A slab lifter's handle slides in an aluminium arm and has to lock in three places, 178 mm apart. Design the piece that locks it, and that the operator presses up with a fingertip from below.

Heights count from the inner floor of the arm. The floor is 5 mm thick and has a 10.5 mm hole at each place. Round each hole a finger recess, 20 mm wide and 3.5 deep, is cut from below, which leaves 1.5 mm of floor. The plastic slider above has an upright bore of 12 mm, closed at a height of 27. A compression spring, 8 mm outside and 34 long when free, pushes down from the closed end.

Pressed in, the piece must leave the floor clear. Allow for 250 N along the slide, all of it on this one lock. Water and slurry reach it. 150 a year.

The lock is a stepped stainless pin, turned from bar. Its nose is 10 mm in diameter and 6 long, so it passes through the hole and stands 1 mm below the arm, where a finger finds it. The tip is rounded by 1.5 mm to lead it into the next hole.

Above the nose the body widens to 11.8 mm. That shoulder rests on the floor round the hole and keeps the spring from pushing the pin out. The body is 20.5 mm tall, so it can rise 6.5 before its rim meets the closed end of the bore. The nose is then 0.5 mm clear of the floor.

The spring sits in a cup of 8.5 mm bore, 18.5 deep. This lets the body be long and well guided without losing the spring's room.

At 250 N the nose shears with 250 / 78.5 mm² = 3.2 MPa. The 1.5 mm edge of the hole bears 250 / (10 x 1.5) = 17 MPa, which the aluminium stands.

CAD program (OpenSCAD, mm):

```openscad
// Lock button. A cup round its spring, guided over its whole length. The origin is on the inner floor of the arm

$fn = 96;

BUTTON_D = 10;
BUTTON_NOSE = 6;
BUTTON_BODY_D = 12;
BUTTON_BORE = 27;
BUTTON_TRAVEL = 6.5;
BUTTON_CUP_D = 8.5;
BUTTON_FLOOR = 2;
BUTTON_FILLET = 1.5;

r = BUTTON_D / 2;
body = BUTTON_BODY_D / 2 - 0.1;
cup = BUTTON_CUP_D / 2;
top = BUTTON_BORE - BUTTON_TRAVEL;

// Profile of (radius, z), with the nose's rim rounded
rotate_extrude()
    polygon(concat(
        [[0, -BUTTON_NOSE]],
        [for (a = [-90:5:0])
            [r - BUTTON_FILLET + BUTTON_FILLET * cos(a),
             -BUTTON_NOSE + BUTTON_FILLET + BUTTON_FILLET * sin(a)]],
        [[r, 0], [body, 0], [body, top], [cup, top], [cup, BUTTON_FLOOR], [0, BUTTON_FLOOR]]
    ));
```
